- Two of these, side by side, form the fixed fork for the rear eye of an electric linear actuator on a cleaning robot.
- Datum: the pin's axis. The pin is 6 mm in diameter and level.
- The frame tube's upright face is 20 mm behind the pin. Its flat part runs from 21 mm below the pin to 29 mm above it.
- The actuator's eye is 20 mm wide and reaches 10 mm behind the pin.
- The actuator's body, 44 mm wide, begins 14 mm ahead of the pin and tilts a few degrees as it works.
- Load: 1,500 N along the actuator, push or pull, shared by the two.
- Damp, with detergent splashes.
- 1,200 a year, four to each machine.

Each lug takes 750 N. In 4 mm mild steel the pin's bearing pressure is 750 / (6 × 4) = 31 MPa. The section through the hole is (28 − 6.3) × 4 = 87 mm², which sees 9 MPa. Thicker plate would gain nothing.

The room ahead sets the tip. The actuator's body is wider than the fork and begins at 14 mm, so the lug ends 10 mm past the pin, with its corners rounded by 8 mm.

The foot is 40 mm high, 20 mm to each side of the pin. That stays on the tube's flat, which ends 21 mm below, and gives a long weld. From there the edges taper to 22 mm at the tip.

The part is a plain laser-cut blank, with no fold. The hole is 6.3 mm for a 6 mm pin, because the lug is powder coated with the frame after welding.

The part in FreeCAD (millimetres):

```python
"""Actuator lug, drawn lying flat: the pin's axis is z, x points ahead to the actuator, and y is up on the machine."""

import FreeCAD as App
import Part
from FreeCAD import Vector

FORK_T = 4
EYE_OFF = 20

face = Part.Face(Part.makePolygon([
    Vector(-EYE_OFF, -20, 0),
    Vector(10, -11, 0),
    Vector(10, 11, 0),
    Vector(-EYE_OFF, 20, 0),
    Vector(-EYE_OFF, -20, 0),
]))
thickness = FORK_T
hole = Part.makeCylinder(6.3 / 2, thickness)

blank = face.extrude(Vector(0, 0, thickness))
# the two upright edges at the actuator's end
corners = [e for e in blank.Edges
           if e.CenterOfMass.x > 9 and abs(e.CenterOfMass.z - thickness / 2) < 1e-6]
blank = blank.makeFillet(8, corners)

result = blank.cut(hole)
Part.show(result)
```
